On an indoor robot's turntable, the shoulder servo's holder needs lifting so that the arm clears the screws around it. From the turning axis, holder and turntable share four M3 screws at x = ±10.1, y = ±7; the holder's flat base runs from y = −20 to 12.5, and its 3.2 mm holes at x = ±24.75, y = −3.5 must stay open for a cable tie. The arm's axis is 14.5 mm above the holder's seat at x = 10.1, the arm is 25 mm deep and 56 mm wide and lies down to 3° above level, and four screw heads, 8 mm across and 3.1 mm high, stand on the turntable's fixed rim at 49.6 mm radius. A flat lead 1.3 mm thick must pass between; the joint gives up to 4 N m, and the yearly number is 1,500.

Set straight on the turntable, the arm's lower edge would pass only about 0.3 mm over the screw heads as the base turns. The lead needs 1.3 mm. A 3 mm plate gives about 3.3 mm, enough for the lead with room to slide.

It is a flat piece of 5052-H32, laser cut from 3 mm sheet, since a single thickness does the whole job. The plate is 44 mm long, which spreads the shoulder's torque well outside the screws, 20.2 mm apart, and stops 1.15 mm short of the tie holes. Across, it runs from y = −21 to 12, so it backs the flat of the holder's base to within 0.5 mm of its edge. The corners are rounded to 4 mm.

The model, in build123d:

```python
"""Shoulder riser."""

from build123d import *

SHEET = 2
M3_HOLE = 3.2
HORN_PCD = 14
RISER_L, RISER_FRONT, RISER_BACK, RISER_T = 44, 12, 21, 3  # RISER_T lifts the arm over the screw heads on the fixed rim, with room for the lead between
SERVO_OFF = 10.1
HOLDER_FEET = [(x, y) for x in (-SERVO_OFF, SERVO_OFF) for y in (-HORN_PCD / 2, HORN_PCD / 2)]


def holes(points, d):
    """A sketch of like holes."""
    with BuildSketch(mode=Mode.PRIVATE) as sketch:
        with Locations(*points):
            Circle(d / 2)
    return sketch.sketch


def rounded(corners, radius):
    """A sketch of a polygon, its corners listed anticlockwise, with one radius or one for each."""
    with BuildSketch(mode=Mode.PRIVATE) as sketch:
        with BuildLine():
            Polyline(*corners, close=True)
        make_face()
        for corner, r in zip(corners, radius if isinstance(radius, list) else [radius] * len(corners)):
            if r:
                fillet(sketch.vertices().sort_by_distance((*corner, 0))[0], r)
    return sketch.sketch


def flat(outline, *cutouts, thick=SHEET):
    """A flat piece of sheet."""
    with BuildPart() as part:
        with BuildSketch():
            add(outline)
            for cutout in cutouts:
                add(cutout, mode=Mode.SUBTRACT)
        extrude(amount=thick)
    return part.part


outline = rounded([(-RISER_L / 2, -RISER_BACK), (RISER_L / 2, -RISER_BACK), (RISER_L / 2, RISER_FRONT), (-RISER_L / 2, RISER_FRONT)], 4)

result = flat(outline, holes(HOLDER_FEET, M3_HOLE), thick=RISER_T)
```
